A robot's lower frame ends in this plate, one per robot, 500 a year. From the axle's middle, y backwards, heights from its underside: it caps 20 mm steel columns at (±76, −50) and (±76, 30). The upper frame bolts on with M6 at (±54, −58) and (±54, 22), pulling up to 270 N a bolt. Covers meet upright faces at (±58, −122), 46 below, and (±61, 70), 20 below, with M4 screws from behind; seam strips 117 out need backing. Two stair sensors, on M3 screws 22 apart, must look forwards 40 degrees down and 20 degrees outward, about 60 below and 138 ahead. A cable bundle rises at (0, −14). Drivers pass to screws at x ±71 (y −75, −15), ±23 (18, 42), ±50 (−39), ±57 (−86), ±55 (−105) and ±47 (48).

The bolts sit about 23 mm from the columns, so each puts 270 × 23 = 6.2 N m into the plate. Across 50 mm of 3 mm steel that is about 83 MPa, and S235 welds to the columns.

The stair sensors have to keep their aim, so their seat is part of this plate. A front tab, 64 mm wide, bends down, then cranks forward to slope 42 degrees below level; tapped holes turned 15 degrees each way on that slope set the splay. Together they aim the sensors 40 degrees down and 20 degrees outward. No separate bracket adds its own error.

Four more tabs bend down to the covers. They are drilled after welding. The front tabs have 6.2 mm holes that let the cover float, and the rear ones take clinch nuts. Spurs at the flanks back the seam strips with 0.6 mm of gap. A 46 mm hole passes the cables, and 10 mm holes let a driver through to the screws below.

CAD program (CadQuery, mm):

```python
"""Waist plate. A cranked tab at its front aims the stair sensors."""

import math
import cadquery as cq

STAIR_DIP, STAIR_SPLAY, STAIR_KNEE_Z, STAIR_SEAT, STAIR_AT = 42, 15, 752, (64, 42), (16, 23)
STAIR_PITCH = 22
ACCESS_D, SPUR_W = 10, 16
SPUR_TIP = 116.1
WAIST_PLATE_Z = 800
PLATE_T = 3
FLANK = [(98, -64), (98, 42)]  # corners of the plate's left side
WAIST_BOLTS = [(x, y) for y in (-58, 22) for x in (54, -54)]
WAY_D = 40
WAIST_WAY = (0, -14)
TAB_W = 24
FLOAT_HOLE = 6.2
BOSSES = {"skirt front": (58, -122, 754), "skirt back": (61, 70, 780)}
CONTROL_AT = (0, -140)
CONTROL_SCREWS = (110, 70)
DRIVER_AT, DRIVER_SCREWS = (0, -45), (142, 60)
IMU_AT, IMU_SCREWS = (0, 30), (46, 24)
COMPUTER_AT, COMPUTER_SCREWS = (0, 28), (100, 134)
ROUTER_AT, ROUTER_SCREWS = (0, -108), (114, 44)
AMPLIFIER_AT, AMPLIFIER_SCREWS = (0, 65), (94, 34)
NUT_HOLE = {3: 4.2, 4: 5.4}
CLEAR = {3: 3.4, 4: 4.5, 5: 5.5, 6: 6.6, 8: 9}  # ISO 273, medium


def sin(angle):
    return math.sin(math.radians(angle))


def cos(angle):
    return math.cos(math.radians(angle))


def corners(pitch, at=(0, 0)):
    return [(at[0] + i * pitch[0] / 2, at[1] + j * pitch[1] / 2) for j in (-1, 1) for i in (1, -1)]


def both_sides(half):
    return [*half, *((-x, y) for x, y in reversed(half) if x)]


STAIR_TAB_Y = BOSSES["skirt front"][1] + PLATE_T / 2
STAIR_TAB = cq.Plane((0, STAIR_TAB_Y, STAIR_KNEE_Z - WAIST_PLATE_Z), (1, 0, 0), (0, -sin(STAIR_DIP), cos(STAIR_DIP)))
STAIR_HOLES = [
    (s * (STAIR_AT[0] - r * sin(STAIR_SPLAY)), -STAIR_AT[1] + r * cos(STAIR_SPLAY))
    for s in (1, -1)
    for r in (STAIR_PITCH / 2, -STAIR_PITCH / 2)
]
# the screws below that the plate covers
COVERED_SCREWS = [
    *corners(CONTROL_SCREWS, CONTROL_AT)[2:],
    *corners(DRIVER_SCREWS, DRIVER_AT),
    *corners(IMU_SCREWS, IMU_AT),
    *corners(COMPUTER_SCREWS, COMPUTER_AT)[:2],
    *corners(ROUTER_SCREWS, ROUTER_AT)[2:],
    *corners(AMPLIFIER_SCREWS, AMPLIFIER_AT)[:2],
]


def strip(points, t, width, x=0):
    """A bent wall of thickness t along a centre line in y and z, centred on x; its bends have an inside radius of t."""
    line = [cq.Vector(*p) for p in points]
    ways = [(b - a).normalized() for a, b in zip(line, line[1:])]
    lefts = [cq.Vector(-w.y, w.x) for w in (ways[0], *ways, ways[-1])]
    shifts = [(a + b) * (t / 2 / (1 + a.dot(b))) for a, b in zip(lefts, lefts[1:])]
    section = [p - s for p, s in zip(line, shifts)] + [p + s for p, s in zip(line, shifts)][::-1]
    wall = (
        cq.Workplane("YZ", origin=(x - width / 2, 0, 0))
        .polyline([(p.x, p.y) for p in section])
        .close()
        .extrude(width)
    )
    for p, s, a, b in zip(line[1:], shifts[1:], ways, ways[1:]):
        turn = math.copysign(1, a.cross(b).z)
        for side, r in ((turn, t), (-turn, 2 * t)):
            corner = p + s * side
            wall = wall.edges(cq.selectors.NearestToPointSelector((x, corner.x, corner.y))).fillet(r)
    return wall


# A level plate with a spur behind each seam strip, and a hole for the driver over each screw below
edges = [(x + TAB_W / 2 + 6, y - math.copysign(2 * PLATE_T + 2, y)) for x, y, _ in BOSSES.values()]
root = FLANK[0][0]
edges += [(root, -SPUR_W / 2), (SPUR_TIP, -SPUR_W / 2), (SPUR_TIP, SPUR_W / 2), (root, SPUR_W / 2)]
waist = (
    cq.Workplane("XY")
    .polyline(both_sides(sorted(edges + FLANK, key=lambda p: p[1])))
    .close()
    .extrude(PLATE_T)
    .edges("|Z")
    .fillet(4)
    .faces(">Z")
    .workplane(origin=(0, 0, PLATE_T))
    .pushPoints(WAIST_BOLTS)
    .hole(CLEAR[6])
    .pushPoints([WAIST_WAY])
    .hole(WAY_D + 6)
    .pushPoints(COVERED_SCREWS)
    .hole(ACCESS_D)
)

# A bent tab for each cover boss: wide holes at the front, those of clinch nuts at the back
for x, y, height in BOSSES.values():
    side, drop = math.copysign(1, y), height - WAIST_PLATE_Z
    bend_y = y - side * PLATE_T / 2
    line = [(y - side * (2 * PLATE_T + 4), PLATE_T / 2), (bend_y, PLATE_T / 2), (bend_y, drop - 10)]
    for s in (1, -1):
        waist = waist.union(strip(line, PLATE_T, TAB_W, s * x))
    holes = (
        cq.Workplane("XZ", origin=(0, y, 0))
        .pushPoints([(x, drop), (-x, drop)])
        .circle((NUT_HOLE[4] if y > 0 else FLOAT_HOLE) / 2)
        .extrude(side * PLATE_T)
    )
    waist = waist.cut(holes)

# The cranked tab of the stair sensors
tip = STAIR_TAB.toWorldCoords((0, -STAIR_SEAT[1], 0))
stair_line = [
    (STAIR_TAB_Y + 10, PLATE_T / 2),
    (STAIR_TAB_Y, PLATE_T / 2),
    (STAIR_TAB_Y, STAIR_KNEE_Z - WAIST_PLATE_Z),
    (tip.y, tip.z),
]
waist = waist.union(strip(stair_line, PLATE_T, STAIR_SEAT[0]))
stair_holes = (
    cq.Workplane(STAIR_TAB)
    .workplane(offset=PLATE_T / 2)
    .pushPoints(STAIR_HOLES)
    .circle(3 / 2)
    .extrude(-PLATE_T)
)
waist = waist.cut(stair_holes)

result = waist
```
